You have the fixed base of a drone's outrunner motor, which also cools the speed controller beneath it. Heights in mm from the boom's axis:

- Pod below: 56 mm pilot from 10 to 13, sealed by an O-ring. Four M3 screws from below at radius 23, on 45° lines, through metal spacers that end at 10.
- Controller: a heat pad, 51.4 across, with its upper face at 11.6. Solder joints at (−20, ±4). Three 2.6 mm motor leads pass up at radius 20, at −24°, 0° and 24°.
- Two bearings, 8 × 19 × 6, from 17 and from 34.
- Stator: 24 mm bore, seated at 27, with a 3 mm key at radius 12.5 on the +y side. Its coils hang down to 23.5.
- The rotating bell, 70 across, starts at 24.8.

Loads: 64 N of lift, 1.68 N m. The bell's top is closed, but rain blows in under its edge and must drain. Air must reach the coils. 400 a year.

One piece of 6061-T6 does both jobs, so heat needs no further joint on its way from pad to air. It is turned, because the bearings need true seats: the tower and both 18.99 mm press seats are cut in one chucking, the lower seat with a back-boring bar. The tower keeps 2.5 mm of wall between bearing and stator, 1.5 mm at the key, and a 28 mm step seats the stator at 27.

Round the tower lies a trough with its floor at 15, well below the coils. Forty slots, 3 mm wide, are milled through the outer wall from 13 to 19.5. They start lower than the trough's floor, so water runs out and air comes in. The metal between them forms the fins.

Underneath, a recess takes the heat pad, and four feet stand on the spacers, so the screws clamp metal to metal. The M3 threads are blind and 7 mm deep. The floor over the pad is 3.4 mm thick. The ring is anodised red.

CAD program (build123d, mm):

```python
"""Finned ring."""

import math
from build123d import *

BOARD_T = 1.6
LEAD_IN = 0.5
POD_TOP = 13
POD_SCREW_R = 23
POD_THREAD = (7, 8)
SLEEVE_TIP = (5, 2)
RING_D, RING_TOP, RING_WALL, RING_FLOOR, RING_BOSS, BOSS_D = 74, 24, 2.5, 15, 21, 6.6
FINS, FIN_SLOT, FIN_ROOT, FIN_TOP = 40, 3, 31.5, 19.5
PILOT_D = 56
PILOT_Z = 10
PILOT_ROOM = 52
THERMAL_SET = 2
PHASE_R = 20
PHASE_HOLE = 3
PHASE_ANGLES = (-24, 0, 24)
ESC_SUPPLY = (-20, 4)
JOINT_ROOM = (5, 3)  # the ring stands clear of the supply leads' solder joints
TOWER_D, TOWER_STEP, TOWER_TOP, TOWER_WAY = 24, 28, 40, 16.5
TOWER_PLAY, KEY, KEY_AT, KEY_Z = 0.05, (3, 8), (12.5, 90), 29  # the stator is bonded, and keyed by a dowel
BEARING, BEARING_SEAT, BEARING_Z = (8, 19, 6), 18.99, (17, 34)  # 698-2RS C3 in M7 seats
STATOR_Z = 27
TAP_DRILL = {3: 2.5, 4: 3.3}
UP = (Align.CENTER, Align.CENTER, Align.MIN)
SIDES = (1, -1)


def polar(r, angle):
    return r * math.cos(math.radians(angle)), r * math.sin(math.radians(angle))


ARM_ANGLES = (45, 135, 225, 315)
ESC_Z = PILOT_Z - SLEEVE_TIP[1]  # its face with the tall parts
THERMAL_ROOM = ESC_Z + BOARD_T + THERMAL_SET - PILOT_Z
POD_SCREWS = [polar(POD_SCREW_R, a) for a in ARM_ANGLES]
PHASES = [polar(PHASE_R, a) for a in PHASE_ANGLES]
SUPPLIES = [(ESC_SUPPLY[0], s * ESC_SUPPLY[1]) for s in SIDES]


def outline(*points):
    """A face within straight lines."""
    with BuildSketch() as face:
        with BuildLine():
            Polyline(*points, close=True)
        make_face()
    return face.sketch


def spun(*points):
    """A solid of revolution about z, from (radius, z) corners."""
    return revolve(Plane.XZ * outline(*points), Axis.Z, mode=Mode.PRIVATE)


def rod(d, a, b):
    a, b = Vector(a), Vector(b)
    return Solid.make_cylinder(d / 2, (b - a).length, Plane(a, z_dir=b - a))


RING_PROFILE = [(PILOT_D / 2 - LEAD_IN, PILOT_Z), (PILOT_D / 2, PILOT_Z + 0.7), (PILOT_D / 2, POD_TOP), (RING_D / 2, POD_TOP), (RING_D / 2, RING_TOP - 1), (RING_D / 2 - 1, RING_TOP), (TOWER_STEP / 2, RING_TOP),
                (TOWER_STEP / 2, STATOR_Z), ((TOWER_D - TOWER_PLAY) / 2, STATOR_Z), ((TOWER_D - TOWER_PLAY) / 2, TOWER_TOP - 1), (TOWER_D / 2 - 0.4, TOWER_TOP)]


def ring_recess():
    """The trough under the stator, round the tower and the four screw bosses."""
    with BuildSketch() as recess:
        Circle(RING_D / 2 - RING_WALL)
        Circle(TOWER_STEP / 2, mode=Mode.SUBTRACT)
        with Locations(*POD_SCREWS):
            Circle(BOSS_D / 2, mode=Mode.SUBTRACT)
    return recess.sketch


def ring_underside():
    """The room for the thermal pad, between four feet that stand on the pod's sleeves."""
    with BuildSketch() as room:
        Circle(PILOT_ROOM / 2)
        with Locations(*POD_SCREWS):
            Circle(3.5, mode=Mode.SUBTRACT)
        fillet(room.vertices().filter_by(lambda v: abs(v.Y) > 1), 2.6)
    return room.sketch


UPPER_SEAT = [(BEARING_SEAT / 2 + 0.3, TOWER_TOP), (BEARING_SEAT / 2, TOWER_TOP - 0.3), (BEARING_SEAT / 2, BEARING_Z[1]), (TOWER_WAY / 2, BEARING_Z[1])]
LOWER_SEAT = [(BEARING_SEAT / 2 + 2.5, PILOT_Z), (BEARING_SEAT / 2, PILOT_Z + 2.5), (BEARING_SEAT / 2, BEARING_Z[0] + BEARING[2]), (TOWER_WAY / 2, BEARING_Z[0] + BEARING[2])]

with BuildPart() as ring:
    add(spun(*RING_PROFILE, *UPPER_SEAT, *LOWER_SEAT[::-1]))
    extrude(Plane.XY.offset(RING_FLOOR) * ring_recess(), amount=RING_TOP - RING_FLOOR, mode=Mode.SUBTRACT)
    with Locations(*[(x, y, RING_BOSS) for x, y in POD_SCREWS]):
        Cylinder(4, RING_TOP, align=UP, mode=Mode.SUBTRACT)
    extrude(Plane.XY.offset(PILOT_Z) * ring_underside(), amount=THERMAL_ROOM, mode=Mode.SUBTRACT)
    with BuildSketch(Plane.XY.offset(POD_TOP)):
        with PolarLocations(FIN_ROOT + 6, FINS):
            SlotOverall(12, FIN_SLOT)
    extrude(amount=FIN_TOP - POD_TOP, mode=Mode.SUBTRACT)
    for x, y in POD_SCREWS:
        add([rod(3, (x, y, PILOT_Z), (x, y, PILOT_Z + POD_THREAD[0])), rod(TAP_DRILL[3], (x, y, PILOT_Z), (x, y, PILOT_Z + POD_THREAD[1]))], mode=Mode.SUBTRACT)
    with Locations(*[(x, y, RING_FLOOR) for x, y in PHASES]):
        Hole(PHASE_HOLE / 2, RING_FLOOR - PILOT_Z)  # each is filled with silicone round its phase lead
    with Locations(*[(x, y, PILOT_Z) for x, y in SUPPLIES]):
        Cylinder(JOINT_ROOM[0] / 2, JOINT_ROOM[1], align=UP, mode=Mode.SUBTRACT)
    with Locations((*polar(*KEY_AT), KEY_Z)):
        Cylinder(KEY[0] / 2, TOWER_TOP, align=UP, mode=Mode.SUBTRACT)

result = ring.part
```
